A robot's junction box holds 600 V motor contacts on the left and a sensor board on the right. A screen between them has to keep the motors' electrical noise off the board.

Sizes, with x from the box's middle and y from the inside of its lower wall:
- box inside: 150 high in y; 62 deep from its floor to the lid's gasket
- cable gland nuts on the floor, 5 high: one 55 across flats at x −96, one 36 across flats at x −34, both at y 55, with corners pointing along x
- two M5 threads behind the floor, at x −76, y 117 and 135
- the screen must be earthed to the box and come out for wiring work

The air is dry. 450 a year.

A steel sheet does this job: it screens, and its screws earth it through the threads behind the floor, which are bonded to the box. I cut it by laser from 2 mm DC01 and bend it once.

The corners of the two gland nuts leave a gap from x −64 to −55. The wall stands in it, from −60 to −58, and clears both nuts by more than 3 mm. It is 144 long, which leaves 3 mm at each end of the box, and 61 high, 1 mm under the gasket.

A foot on the left takes the two M5 screws. It is only 40 long, at the upper end, because the large nut takes the floor further down. Where there is no foot, the wall's lower edge stays 6 mm above the floor. That keeps the cut edge away from the bend, and the slit is small beside the area that is screened.

Undoing two screws takes the partition out.

The model, in build123d:

```python
"""Box partition. x runs from the box's middle and z from its floor toward the lid; y is 251 more than in the brief."""

import math
from collections import namedtuple
from build123d import *

PITCH = {3: 0.5, 4: 0.7, 5: 0.8, 6: 1, 8: 1.25, 10: 1.5, 12: 1.75, 16: 2, 20: 2.5}
CLEAR = {3: 3.4, 4: 4.5, 5: 5.5, 6: 6.6, 8: 9, 10: 11, 12: 13.5, 16: 18, 20: 22}
SLOT_FLOAT = 0.5  # of a second dowel in its slot, each way
UP = (Align.CENTER, Align.CENTER, Align.MIN)
Holes = namedtuple("Holes", "face at d depth kind", defaults=["drill"])  # kind: drill, tap, tap through, ream, spot, step, notch
Seat = namedtuple("Seat", "face d depth lead", defaults=[0.8])  # a bored recess with its lead-in chamfer
Slot = namedtuple("Slot", "face width depth")  # for a second dowel, along its face's x


def face(way, x=0, y=0, z=0):
    """The plane through a point that looks along an axis. On side faces the sketch runs along y and z."""
    normal = {"x": Vector(1, 0, 0), "y": Vector(0, 1, 0), "z": Vector(0, 0, 1)}[way[1]] * (1 if way[0] == "+" else -1)
    return Plane((x, y, z), (0, normal.X, 0) if way[1] == "x" else (1, 0, 0), normal)


def grid(xs, ys):
    return [(x, y) for x in xs for y in ys]


def oblong(x0, x1, y0, y1, radius=0):
    return [(x0, y0, radius), (x1, y0, radius), (x1, y1, radius), (x0, y1, radius)]


def corners(points):
    """Each corner of an outline (x, y, radius), with the ways in and out and the angle between them."""
    for k, p in enumerate(points):
        here = Vector(*p[:2])
        into = (here - Vector(*points[k - 1][:2])).normalized()
        out = (Vector(*points[(k + 1) % len(points)][:2]) - here).normalized()
        yield here, into, out, math.atan2(into.cross(out).Z, into.dot(out)), p[2] if len(p) > 2 else 0


def outline(points):
    """The face inside an outline with rounded corners."""
    bends, edges = [], []
    for here, into, out, turn, radius in corners(points):
        leg = radius * math.tan(abs(turn) / 2)
        crown = here + (out - into).normalized() * (radius / math.cos(turn / 2) - radius) if radius else None
        bends.append((here - into * leg, crown, here + out * leg))
    for (start, crown, end), following in zip(bends, bends[1:] + bends[:1]):
        if crown is not None:
            edges.append(Edge.make_three_point_arc(start, crown, end))
        if (following[0] - end).length > 1e-5:
            edges.append(Edge.make_line(end, following[0]))
    return Face(Wire(edges))


def prism(points, z0, z1, on=Plane.XY, mode=Mode.ADD):
    extrude(on.offset(z0) * outline(points), abs(z1 - z0), dir=on.z_dir * math.copysign(1, z1 - z0), mode=mode)


def revolved(points, on=Plane.XY, mode=Mode.ADD):
    """A section (r, z, radius) revolved about the plane's normal."""
    revolve(Plane(on.origin, on.x_dir, -on.y_dir) * outline(points), Axis(on.origin, on.z_dir), mode=mode)


def discs(d, z0, z1, on=Plane.XY, at=((0, 0),), mode=Mode.ADD):
    with Locations(*[on.location * Pos(x, y, min(z0, z1)) for x, y in at]):
        Cylinder(d / 2, abs(z1 - z0), align=UP, mode=mode)


def slot_outline(slot):
    r = slot.width / 2
    return oblong(-r - SLOT_FLOAT, r + SLOT_FLOAT, -r, r, r)


def machined(*features):
    for f in features:
        if isinstance(f, Slot):
            prism(slot_outline(f), -f.depth, 0, f.face, Mode.SUBTRACT)
            continue
        if isinstance(f, Seat):
            r = f.d / 2
            mouth = [(r, -f.lead), (r + f.lead, 0)] if f.lead else [(r, 0)]
            revolved([(0, 0), (0, -f.depth), (r, -f.depth), *mouth], f.face, Mode.SUBTRACT)
            continue
        discs(f.d, -f.depth, 0, f.face, f.at, Mode.SUBTRACT)
        if f.kind == "tap":
            discs(round(f.d - PITCH[f.d] + 0.01, 1), -f.depth - 3 * PITCH[f.d], 0, f.face, f.at, Mode.SUBTRACT)
        if f.kind in ("step", "notch"):
            revolved([(0, -f.depth), (f.d / 2, -f.depth), (0, -f.depth - 0.3 * f.d)], f.face.shift_origin(f.face.from_local_coords(tuple(f.at[0]))), Mode.SUBTRACT)


PORCH_Y = -410
PORCH = face("-y", y=PORCH_Y)
PARTITION_BOLTS = Holes(PORCH, grid([-76], (368, 386)), 5, 10, "tap")
BOX_Z = (249, 403)
BOX_DEPTH = 65
SHEET = 2
PARTITION_X, PARTITION_Z, PARTITION_FOOT, PARTITION_HEIGHT = -58, (BOX_Z[0] + 5, BOX_Z[1] - 5), (-85, 358), BOX_DEPTH - 2 * SHEET


def upstand(on, start, end, height, t):
    """A flange bent up along y of a plane, at an inside radius of one thickness; its outer face is x = 0."""
    section = [(-2 * t, 0), (0, 0, 2 * t), (0, height), (-t, height), (-t, t, t), (-2 * t, t)]
    prism(section, -start, -end, Plane(on.origin, on.x_dir, -on.y_dir))


(toe, foot_from), (low, high) = PARTITION_FOOT, PARTITION_Z
with BuildPart() as part:
    prism(oblong(toe, PARTITION_X - 2 * SHEET, foot_from, high), 0, SHEET)
    upstand(face("+z", PARTITION_X), foot_from, high, 4 * SHEET, SHEET)
    prism(oblong(low, high, 3 * SHEET, PARTITION_HEIGHT), -SHEET, 0, face("+x", PARTITION_X))
    machined(Holes(face("+z", z=SHEET), PARTITION_BOLTS.at, CLEAR[5], SHEET))

result = part.part
```
